- The underside of a hollow arm that carries an X-ray head of about 80 kg at its free end.
- Datum: beam axis y = 0 and the head plate's top face z = 0; y runs toward the column.
- Two side plates stand 140 mm apart inside. Their lower edges run from (375, 0) to (1,020, −293) and on to (1,153, −293). Their upper edges slope from (365, 120) to (975, 2).
- At y = 1,153 the arm ends against a flat flange.
- The round head plate reaches out to y = 271.
- Cables run inside. A hand must reach them 125 mm along the slope from the corner at y = 375. The lid there is 132 x 190 mm, with M4 screws on 112 x 160 mm.
- Load: 1.5 kN at y = 0, nearly twice the head's weight. Stiffness matters more than strength.
- Quantity: 40 a year.

One strip can close the whole underside, so I cut it from 5 mm S235, bend it twice by 24.4° and weld it between the side plates. It's 140 mm wide, to fit between them, and its outer face follows their lower edges.

The front end starts at y = 230, so 41 mm of it lies on the head plate. The rear end butts against the flange.

The hand opening is 92 x 150 mm with 12 mm corners, which leaves the lid a 20 mm border all round and room for four M4 threads in the 5 mm sheet. That's also the weakest section. There the arm is about 148 mm deep, and the strip, which slopes by 24.4°, carries 1.5 × 489 / (148 × cos 24.4°) = 5.4 kN through 2 × 24 × 5 = 240 mm², about 23 MPa.

A hand has to pass the opening's edges, and left as cut they'd be sharp. So they're chamfered by 0.5 mm on both faces before the strip is welded in. The lid still has 19.5 mm of its border to lie on.

The part in FreeCAD (millimetres):

```python
"""Arm belly."""

import FreeCAD as App
import Part
from FreeCAD import Vector

X = Vector(1, 0, 0)
Y = Vector(0, 1, 0)


def both(half):
    return (-half, half)


def grid(us, vs):
    return [(u, v) for u in us for v in vs]


CARRIAGE_Y = 1178
FLANGE_T = 25
ARM_WIDTH, ARM_T, ARM_ROOT = 150, 5, CARRIAGE_Y - FLANGE_T
ARM_BELLY = [(230, 0), (375, 0), (1020, -293), (ARM_ROOT, -293)]
BELLY_WAY = Vector(0, ARM_BELLY[2][0] - ARM_BELLY[1][0], ARM_BELLY[2][1]).normalize()
HATCH = (132, 190)
HATCH_ALONG = 125
HATCH_SCREWS = grid(both(56), both(80))
HATCH_BREAK = 0.5  # a hand passes these edges


def directions(path):
    """At each corner of a path, the way that it comes and the way that it goes on."""
    ways = [(b - a).normalize() for a, b in zip(path, path[1:])]
    return list(zip([ways[0], *ways], [*ways, ways[-1]]))


def offset_path(path, by):
    """The path that runs so far to its left."""
    return [point + X.cross(before + after) * (by / (1 + before.dot(after))) for point, (before, after) in zip(path, directions(path))]


def folded(half_width, path, thickness, radius):
    """Bent sheet: one face follows the path, the metal lies to its left, and radius is that inside the bends."""
    near = [Vector(0, y, z) for y, z in path]
    far = offset_path(near, thickness)
    corners = near + far[::-1]
    profile = Part.Face(Part.makePolygon(corners + corners[:1]))
    profile.translate(X * -half_width)
    sheet = profile.extrude(X * (2 * half_width))
    for point, other, (before, after) in zip(near, far, directions(near)):
        turn = before.cross(after).x
        if abs(turn) < 1e-9:
            continue
        inside, outside = (other, point) if turn > 0 else (point, other)
        for corner, r in ((inside, radius), (outside, radius + thickness)):
            bend = [e for e in sheet.Edges if e.CenterOfMass.distanceToPoint(corner) < 1e-3]
            sheet = sheet.makeFillet(r, bend)
    return sheet


HATCH_PLANE = App.Placement(Vector(0, *ARM_BELLY[1]) + BELLY_WAY * HATCH_ALONG, App.Rotation(Y, BELLY_WAY))


def hatch_opening(plane):
    width, length = HATCH[0] - 40, HATCH[1] - 40
    opening = Part.makeBox(width, length, 3 * ARM_T, Vector(-width / 2, -length / 2, -ARM_T))
    opening = opening.makeFillet(12, [e for e in opening.Edges if e.BoundBox.ZLength > ARM_T])
    screws = [Part.makeCylinder(2, 3 * ARM_T, Vector(u, v, -ARM_T)) for u, v in HATCH_SCREWS]
    return [tool.transformed(plane.toMatrix()) for tool in [opening, *screws]]


strip = folded(ARM_WIDTH / 2 - ARM_T, ARM_BELLY, ARM_T, ARM_T)
for tool in hatch_opening(HATCH_PLANE):
    strip = strip.cut(tool)

# Both faces of the opening; the screw holes are closed edges, and stay as they are
rim = [
    edge
    for face in strip.Faces
    for wire in face.Wires
    if not wire.isSame(face.OuterWire)
    for edge in wire.Edges
    if len(edge.Vertexes) > 1
]
strip = strip.makeChamfer(HATCH_BREAK, rim)

result = strip
Part.show(result)
```
